Centre of an outer rotor: it joins the magnet ring to the sun gear and runs at up to 1,680 rpm. Stations are in mm behind the joint's output face.

- Sun gear: 12 teeth, module 0.7, 10.43 mm over the tips, up to 37.2; then a 5.03 mm pilot to 40.7.
- Planet gears, around the sun and as near as 3.8 mm to the axis: end at 28.3.
- Bearing, 15 mm bore, 5 wide: 31 to 36. Its inner ring is 17.6 outside.
- Gear carrier, turning slower: 53 mm across, ends at 36.7. A fixed ring, 76.6 mm across, ends at 36.
- Magnet ring: 55 mm bore, 2 mm plate from 40.5 to 42.5, eight M2.5 screws on a 62 circle. Its windows start at 74 mm diameter.
- Sensor magnet, 6 × 2.5, flush with the unit's end at 43.5.

Torque: 6.9 N m continuous, 21.3 N m peak. Yearly number: 1,500.

One turned piece of 7075-T6 lines up bearing, sun and magnet ring.

**Sun:** a 5 mm bore centres it by its pilot. The torque goes through a spline cut to the sun's own tooth form, with play for retaining compound. It grips only the outer half of the teeth, over 6 mm, at about 21.3 / (12 × 0.0049 × 0.7 × 5.7) = 90 MPa at peak. The spline is blind, so the broach's strokes end in a groove 11.5 mm across and 2 mm wide, which takes the chips.

**Bearing:** the nose is 15.01 mm, and a 17.4 mm shoulder touches the inner ring only.

**Disc:** 73 mm across, so it leaves the magnet ring's windows open. It starts at 37.4, 0.7 mm behind the carrier. Eight windows lighten it, and the 6.4 mm spokes between them line up with the eight screws. A 54.98 mm step on the spokes centres the magnet ring.

**Boss:** 8 mm across, pocketed for the sensor magnet.

CAD program (CadQuery, mm):

```python
"""Rotor hub."""

import math
import cadquery as cq

LENGTH = 43.5
EDGE = 0.3
LEAD_IN = 0.5
HUB_BEARING, HUB_BEARING_Z = (15, 24, 5, 17.6, 22), 31  # 6802-2RS
SHAFT_PRESS = 0.01  # light, as warm aluminium tightens an inner ring; the bearing has C3 clearance for this fit
MODULE, PRESSURE_ANGLE, ROOT_ROUND = 0.7, 20, 0.25
THINNING = 0.015
SUN_TEETH = 12
SUN_SHIFT = 0.45
SPLINE_END_Z = 37.2
PILOT_D = 5
HUB_D, HUB_Z, ROTOR_END_Z = 73, 37.4, 42.5
HUB_PILOT_D, HUB_PILOT_PLAY = 55, 0.02
HUB_NOSE_Z, HUB_SHOULDER_D = 29.2, 17.4
SPLINE_BORE, SPLINE_PLAY, CHIP_GROOVE_D, CHIP_GROOVE_W = 9, 0.03, 11.5, 2
SPOKES, WINDOW_EDGE = 8, 0.4
HUB_SPOKE_W, HUB_WINDOW_IN, HUB_WINDOW_OUT, HUB_WINDOW_R = 6.4, 30.4, 58.6, 1.7
BOSS_D, BOSS_EDGE = 8, 0.2
SENSOR_T = 2.5
SENSOR_POCKET = 6.1
ROTOR_CIRCLE = 62
ROTOR_THREAD = 2.5
PLATE_Z = 40.5


def polar(r, angle):
    return r * math.cos(math.radians(angle)), r * math.sin(math.radians(angle))


def broken(corners):
    """(diameter, z) points from (diameter, z[, chamfer]) corners."""
    points = []
    for k, (d, z, *size) in enumerate(corners):
        if not size:
            points.append((d, z))
        for d2, z2, *_ in (corners[k - 1], corners[(k + 1) % len(corners)]) if size else ():
            share = size[0] / math.hypot((d2 - d) / 2, z2 - z)
            points.append((d + (d2 - d) * share, z + (z2 - z) * share))
    return points


def turned(corners):
    """A turned piece from the corners of its half section."""
    half = cq.Workplane("XZ").polyline([(d / 2, z) for d, z in broken(corners)]).close()
    return half.revolve(360, (0, 0, 0), (0, 1, 0))


def tip_d(teeth, shift):
    return MODULE * (teeth + 2 + 2 * shift)


def root_d(teeth, shift):
    return MODULE * (teeth - 2.5 + 2 * shift)


def gear_outline(teeth, shift, thinning, inner_d, outer_d, root_round=ROOT_ROUND):
    """Involute teeth between two diameters, the first on +x. The gaps of the hub's spline are drawn as such teeth."""
    alpha = math.radians(PRESSURE_ANGLE)
    base_r = MODULE * teeth / 2 * math.cos(alpha)
    at_base = (math.pi / 2 + 2 * shift * math.tan(alpha) - thinning / MODULE) / teeth + math.tan(alpha) - alpha
    foot_r = max(base_r, inner_d / 2 + root_round)
    first, last = (math.sqrt((r / base_r) ** 2 - 1) for r in (foot_r, outer_d / 2))
    rolls = [first + (last - first) * k / 4 for k in range(5)]
    flank = [(base_r * math.hypot(1, t), math.degrees(at_base - t + math.atan(t))) for t in rolls]
    step = 360 / teeth
    outline = cq.Workplane("XY").moveTo(*polar(flank[0][0], -flank[0][1]))
    for k in range(teeth):
        turn = k * step
        rise = [polar(r, turn - half) for r, half in flank]
        fall = [polar(r, turn + half) for r, half in reversed(flank)]
        outline = (
            outline.spline(rise[1:], includeCurrent=True)
            .threePointArc(polar(outer_d / 2, turn), fall[0])
            .spline(fall[1:], includeCurrent=True)
            .threePointArc(polar(inner_d / 2, turn + step / 2), polar(foot_r, turn + step - flank[0][1]))
        )
    return outline.close()


def windows(inner_d, outer_d, spoke_w, corner_r):
    """The openings between straight spokes, the first spoke on +x."""
    return (
        cq.Sketch()
        .circle(outer_d / 2)
        .circle(inner_d / 2, mode="s")
        .parray(outer_d / 2, 0, 360, SPOKES)
        .rect(outer_d, spoke_w, mode="s")
        .reset()
        .vertices()
        .fillet(corner_r)
    )


SUN_TIP_D, SUN_ROOT_D = tip_d(SUN_TEETH, SUN_SHIFT), root_d(SUN_TEETH, SUN_SHIFT)
HUB_SHOULDER_Z = HUB_BEARING_Z + HUB_BEARING[2]
HUB_NOSE_D = HUB_BEARING[0] + SHAFT_PRESS
SPLINE_D = SUN_TIP_D + 4 * SPLINE_PLAY


groove_z, floor_z = SPLINE_END_Z - CHIP_GROOVE_W, LENGTH - SENSOR_T
hub = turned([
    (SPLINE_BORE, HUB_NOSE_Z, EDGE), (HUB_NOSE_D, HUB_NOSE_Z, LEAD_IN), (HUB_NOSE_D, HUB_SHOULDER_Z), (HUB_SHOULDER_D, HUB_SHOULDER_Z), (HUB_SHOULDER_D, HUB_Z),
    (HUB_D, HUB_Z, EDGE), (HUB_D, ROTOR_END_Z), (BOSS_D, ROTOR_END_Z), (BOSS_D, LENGTH, BOSS_EDGE), (SENSOR_POCKET, LENGTH), (SENSOR_POCKET, floor_z),
    (PILOT_D, floor_z), (PILOT_D, SPLINE_END_Z), (CHIP_GROOVE_D, SPLINE_END_Z), (CHIP_GROOVE_D, groove_z), (SPLINE_BORE, groove_z)])
openings = windows(HUB_WINDOW_IN, HUB_WINDOW_OUT, HUB_SPOKE_W, HUB_WINDOW_R)
hub = hub.cut(cq.Workplane("XY").placeSketch(openings).extrude(LENGTH))
# the window edges on the back; the boss and the rim are closed circles
hub = (
    hub.edges()
    .filter(lambda edge: abs(edge.Center().z - ROTOR_END_Z) < 1e-3 and not edge.IsClosed())
    .chamfer(WINDOW_EDGE)
)
# the step that centres the rotor ring
pilot = HUB_PILOT_D - HUB_PILOT_PLAY
hub = hub.cut(turned([(pilot, PLATE_Z), (HUB_D, PLATE_Z), (HUB_D, ROTOR_END_Z), (pilot - 2 * EDGE, ROTOR_END_Z), (pilot, ROTOR_END_Z - EDGE)]))
hub = hub.cut(
    cq.Workplane("XY").polarArray(ROTOR_CIRCLE / 2, 0, 360, SPOKES).circle(ROTOR_THREAD / 2).extrude(LENGTH)
)
# the sun's teeth with play for retaining compound
spline = gear_outline(SUN_TEETH, SUN_SHIFT, THINNING - 2 * SPLINE_PLAY, SUN_ROOT_D, SPLINE_D)
hub = hub.cut(spline.extrude(groove_z))

result = hub
```
